- Lower tray of a 9 kg benchtop spin coater's case; fume hood, solvent splashes; 300 a year.
- Positions (x,y) in mm: x from centre to the right, y from case front; z from the tray's underside.
- A 212×299×6 chassis lies in it from y 5 and carries all the works, mains parts among them. It is earthed, and the tray must be earthed to it. M4 threads: (±72,110/296); feet studs: (±97.5,20/277).
- Front plate (y 0–1.5) and rear panel (from y 310.5) are 255 wide, lower corners R20. Rear panel's M3 screws: x ±45, z 12.
- Hood stands flush on top at z 27; its M3 screws enter from below at (±55,14) and (±97.5,137).
- Flush hatch 114×78, R8, at (0,181).
- To pass: drain spout Ø13 (-70,176); vent Ø10 (-87.5,210); buzzer sound (-69,136); screwdriver, no finger (-80,253); the supply's countersunk M3 screws (-80.5/36.5,36.5/113.5).

The chassis carries the works, so the tray only has to close the case and hold the panels. Steel sheet of 1.5 mm does that. All openings are laser-cut in the flat; then the long edges are rolled, the rear lip is bent, and powder coating keeps off rust. The coating also insulates, so the four M4 screws at (±72,110/296) have toothed washers under their heads, which bite through it and earth the tray to the chassis.

The rolled edges have an outer radius of 20 mm to meet the end plates. They leave 215 mm of flat floor, 1.5 mm more than the chassis on each side.

An M3 thread in this sheet would have only three turns. The rear lip, 120 wide and 20 high, therefore has 4.2 mm holes for clinch nuts. Slots of 2 mm at its ends separate its bend from the floor.

The hatch opening leaves a 0.5 mm gap all round, and the holes for spout and vent leave 0.75 mm. The supply's screws have heads of 6.7 mm, so 8 mm holes let them out with the chassis in place. Seven 4 mm holes pass the buzzer's sound.

The model, in build123d:

```python
"""Base. Origin: under the middle of the case's front edge, on the tray's underside.

HEIGHT, SEAM_Z and LIP_SCREW_Z count from the bench, which lies FOOT_H below the origin.
"""

import math
from build123d import *

WIDTH = 255
DEPTH = 312
HEIGHT = 199
EDGE_R = 20  # the four long edges
FOOT_H = 9
FOOT_X, FOOT_FRONT_Y = 97.5, 20
FOOT_REAR_Y = 277
SEAM_Z = 36  # the hood stands on the base here
AXIS_Y = 181  # spindle, bowl and window
STEEL_T = 1.5  # base, rear panel and brackets, and their inner bend radius
HOOD_T = 2  # aluminium, which passes the lid magnet's field
BACK_Y = DEPTH - STEEL_T  # the rear panel's inner face
LIP_W, LIP_H, LIP_RELIEF = 120, 20, 2  # the base's rear lip
LIP_SCREW_X, LIP_SCREW_Z = 45, 21
HATCH_W, HATCH_L, HATCH_R, HATCH_GAP = 114, 78, 8, 0.5  # lies flush in the base, under the chassis's window
TAB_NUT = 12
FRONT_TAB_X = 55
BRACKET_Y = 137
BRACKET_NUT = 28
CLEAR = {2: 2.4, 3: 3.4, 4: 4.5, 5: 5.5}  # ISO 273 clearance holes
WIDE_M3 = 4  # clearance hole over a thread that is welded in
CLINCH_HOLE = 4.2  # M3 clinch nuts and standoffs
CHASSIS_SCREWS = [(x, y) for x in (-72, 72) for y in (110, 296)]
DRAIN_X = -70
DRAIN_Y = 176
SPOUT_HOLE = 14.5
VALVE_WALL_X = -100  # the bracket's inner face
VALVE_Y = 210
VALVE_W = 25
VALVE_VENT_HOLE = 11.5
VALVE_X = VALVE_WALL_X + VALVE_W / 2
SWITCH_Y = 245
TRIM_X = -80
TRIM_Y = SWITCH_Y + 8
TRIM_HOLE = 10  # through base, chassis and bracket; it passes a screwdriver, but no finger
SUPPLY_X, SUPPLY_Y = -22, 75
SUPPLY_HOLES = [(x, y) for x in (-58.5, 58.5) for y in (-38.5, 38.5)]
SUPPLY_KEY_HOLE = 8  # in the base; its screws come out through them
BUZZER_X, BUZZER_Y = -69, 136  # it looks down through chassis and base
SOUND_HOLE_D, SOUND_HOLE_R, SOUND_HOLE_COUNT = 4, 6.5, 6  # round one in the middle


def circle_of(radius, count, start=0):
    return [(radius * math.cos(a), radius * math.sin(a)) for a in (math.radians(start + k * 360 / count) for k in range(count))]


FEET = [(x, y) for x in (-FOOT_X, FOOT_X) for y in (FOOT_FRONT_Y, FOOT_REAR_Y)]
WALL_X = WIDTH / 2 - HOOD_T
HOOD_SCREWS = [(s * FRONT_TAB_X, HOOD_T + TAB_NUT) for s in (-1, 1)] + [(s * (WALL_X - BRACKET_NUT), BRACKET_Y) for s in (-1, 1)]
SUPPLY_SCREWS = [(SUPPLY_X + x, SUPPLY_Y + y) for x, y in SUPPLY_HOLES]
SOUND_HOLES = [(BUZZER_X + x, BUZZER_Y + y) for x, y in [(0, 0), *circle_of(SOUND_HOLE_R, SOUND_HOLE_COUNT)]]


def case_section(inset=0):
    """The case seen from the front."""
    with BuildSketch() as section:
        with Locations((0, (FOOT_H + HEIGHT) / 2)):
            RectangleRounded(WIDTH - 2 * inset, HEIGHT - FOOT_H - 2 * inset, EDGE_R - inset)
    return section.sketch


def hatch_outline(gap=0):
    with BuildSketch() as outline:
        RectangleRounded(HATCH_W + 2 * gap, HATCH_L + 2 * gap, HATCH_R + gap)
    return outline.sketch


def angle_section(foot, leg, t):
    """A right-angled bend with its outer corner at the origin and an inner radius of one thickness."""
    with BuildSketch() as section:
        Polygon((0, 0), (foot, 0), (foot, t), (t, t), (t, leg), (0, leg), align=None)
        fillet(corners(section, (t, t)), t)
        fillet(corners(section, (0, 0)), 2 * t)
    return section.sketch


def corners(sketch, *points):
    """The vertices of a sketch at these points."""
    return [sketch.vertices().sort_by_distance((*point, 0))[0] for point in points]


high = SEAM_Z - FOOT_H
with BuildPart() as base:
    with BuildSketch(Plane.XZ.offset(-STEEL_T)):
        with Locations((0, -FOOT_H)):
            add(case_section())
            add(case_section(STEEL_T), mode=Mode.SUBTRACT)
        Rectangle(2 * WIDTH, 2 * high, mode=Mode.INTERSECT)
    extrude(amount=-(BACK_Y - STEEL_T))
    with BuildSketch():  # room for the lip's bend, and its reliefs
        with Locations((0, BACK_Y)):
            Rectangle(LIP_W + LIP_RELIEF, 4 * STEEL_T)
            with GridLocations(LIP_W + LIP_RELIEF, 0, 2, 1):
                SlotOverall(4 * STEEL_T + 2 * LIP_RELIEF, LIP_RELIEF, rotation=90)
    extrude(amount=STEEL_T, mode=Mode.SUBTRACT)
    with BuildSketch(Plane((0, BACK_Y, 0), x_dir=(0, -1, 0), z_dir=(-1, 0, 0))):
        add(angle_section(4 * STEEL_T, LIP_H, STEEL_T))
    extrude(amount=LIP_W / 2, both=True)
    with BuildSketch(Plane.XZ.offset(-BACK_Y)):
        with Locations(*[(s * LIP_SCREW_X, LIP_SCREW_Z - FOOT_H) for s in (-1, 1)]):
            Circle(CLINCH_HOLE / 2)
    extrude(amount=STEEL_T, mode=Mode.SUBTRACT)
    with BuildSketch():
        with Locations(*FEET, *CHASSIS_SCREWS):
            Circle(CLEAR[4] / 2)
        with Locations(*HOOD_SCREWS):
            Circle(WIDE_M3 / 2)
        with Locations(*SUPPLY_SCREWS):
            Circle(SUPPLY_KEY_HOLE / 2)
        with Locations(*SOUND_HOLES):
            Circle(SOUND_HOLE_D / 2)
        with Locations((TRIM_X, TRIM_Y)):
            Circle(TRIM_HOLE / 2)
        with Locations((VALVE_X, VALVE_Y)):
            Circle(VALVE_VENT_HOLE / 2)
        with Locations((DRAIN_X, DRAIN_Y)):
            Circle(SPOUT_HOLE / 2)
        with Locations((0, AXIS_Y)):
            add(hatch_outline(HATCH_GAP))
    extrude(amount=STEEL_T, mode=Mode.SUBTRACT)

result = base.part
```
